- Side wall of a telescopic fork's fixed member; two face each other 118 mm apart. Datum: drive shaft axis, at mid-length.
- Drive shaft bearing: 62 mm outside, 16 mm wide, with a snap ring outside the wall.
- Rollers, 49 mm up, at ±195, ±240, ±500 and ±545 mm: studs 18 mm across and 36.5 mm long, nuts 15.8 mm high.
- M6 screws of guide pads, 49 mm up, at ±310 and ±430 mm.
- Gear pins at ±99.4 mm (11.3 mm down) and ±198.7 mm (level): 25 mm across in one wall, 20 mm in the facing one, and the other way round beyond the middle.
- Feet: 90 mm long, centred at ±300 mm, tops 33 mm down.
- A moving stage passes 86 mm up.
- Payload at full reach: 16 kN down on the outer roller pair, 14 kN up on the inner.
- Moving stages, about 150 kg a fork, at full reach: 3 kN more down on the outer pair, 2.3 kN more up on the inner.
- 48 yearly, indoors.

The roller's stud settles the thickness: 36.5 mm less a 15.8 mm nut leaves 20.7 mm, so the wall is 20 mm. S355 plate is laser-cut and welded to the feet. Only then are the holes for the fits drilled and bored, through both walls in one setting: the gear pins have a few hundredths of a millimetre of play, and welding pulls the walls further than that.

The plate is 1150 mm long. That leaves 21 mm of steel beyond the outermost stud hole. Its top is 71 mm above the shaft, 13 mm over the stud holes and 15 mm under the moving stage.

The underside steps up over each foot, where 104 mm of height remains. The weakest section is at the stud hole 240 mm out. Under payload and stages, the far foot holds the wall down with 9.3 kN, which makes about 4.65 kN m there; on the 27,000 mm³ left that is 172 MPa. Outside the feet the edge slopes down again.

Gear pin holes are 25 mm on one side of the middle and 20 mm on the other. Turned half round, the same plate serves as the facing wall.

CAD program (build123d, mm):

```python
"""Fork cheek, lying flat: y is up, the drive shaft's axis is at y = 410, and z = 0 is the inner face."""

from math import cos, radians, sin
from build123d import *

UP = (0, 0, 1)
SIDES = (1, -1)
CLEAR = {3: 3.2, 5: 5.5, 6: 6.6, 8: 9, 10: 11, 12: 13.5, 16: 17.5, 20: 22, 22: 22.5, 24: 26}
PLATE_T = 20
BOOM_TOP = 340
FORK_L = 1150
MODULE = 4
TEETH = 25
GEAR_Z = 410
GEAR_R = MODULE * TEETH / 2
IDLER_DROP = 6.5  # degrees: the idlers clear the rack, and all three pinions keep its pitch
IDLER_X, IDLER_Z = 2 * GEAR_R * cos(radians(IDLER_DROP)), GEAR_Z - 2 * GEAR_R * sin(radians(IDLER_DROP))
GEAR_PINS = [(IDLER_X, IDLER_Z), (2 * IDLER_X, GEAR_Z)]
GEAR_BEARING = (20, 42, 30)
GEAR_PIN_D = 25
SHAFT_D = 30
PINION_BEARING = (SHAFT_D, 62, 16)
RACK_H = 24
SLIDE_WEB = 16
FORK_STUD = (18, 36.5)
MIDDLE_ROLLER_XS = [s * x for s in SIDES for x in (195, 545)]
FIXED_ROLLER_XS = MIDDLE_ROLLER_XS + [s * x for s in SIDES for x in (240, 500)]  # in pairs, where the moment is greatest
RACE_OFFSET = 29
LEVEL = 70
LOWER_Z = GEAR_Z + GEAR_R - MODULE + RACK_H + SLIDE_WEB / 2
FIXED_Z = LOWER_Z - LEVEL
ROW = LEVEL - RACE_OFFSET
GLIDE_X = 370
GLIDE_SCREW = 60
GLIDE_SCREW_XS = [s * GLIDE_X + t * GLIDE_SCREW for s in SIDES for t in SIDES]
FORK_SEAT_T = 22
FORK_SOLE_T = 15
FOOT_Z = BOOM_TOP + FORK_SEAT_T


def mirrored(points):
    """A whole outline from its right half."""
    return [*points, *((-x, y) for x, y in reversed(points) if x)]


def through(d, points=((0, 0),)):
    with Locations(list(points)):
        Hole(d / 2)


def outline(points, radius=0, plane=Plane.XY):
    with BuildSketch(plane) as sketch:
        Polygon(*points, align=None)
        if radius:
            fillet(sketch.vertices(), radius)
    return sketch.sketch


seat, row = FOOT_Z + FORK_SOLE_T, FIXED_Z + ROW
with BuildPart() as p:
    extrude(outline(mirrored([(225, seat - 15), (245, seat), (355, seat), (FORK_L / 2, 355), (FORK_L / 2, row + 22)]), 10), PLATE_T, UP)
    through(PINION_BEARING[1], [(0, GEAR_Z)])
    through(FORK_STUD[0], [(x, row) for x in FIXED_ROLLER_XS])
    through(CLEAR[6], [(x, row) for x in GLIDE_SCREW_XS])
    through(GEAR_PIN_D, GEAR_PINS)
    through(GEAR_BEARING[0], [(-x, z) for x, z in GEAR_PINS])

result = p.part
```
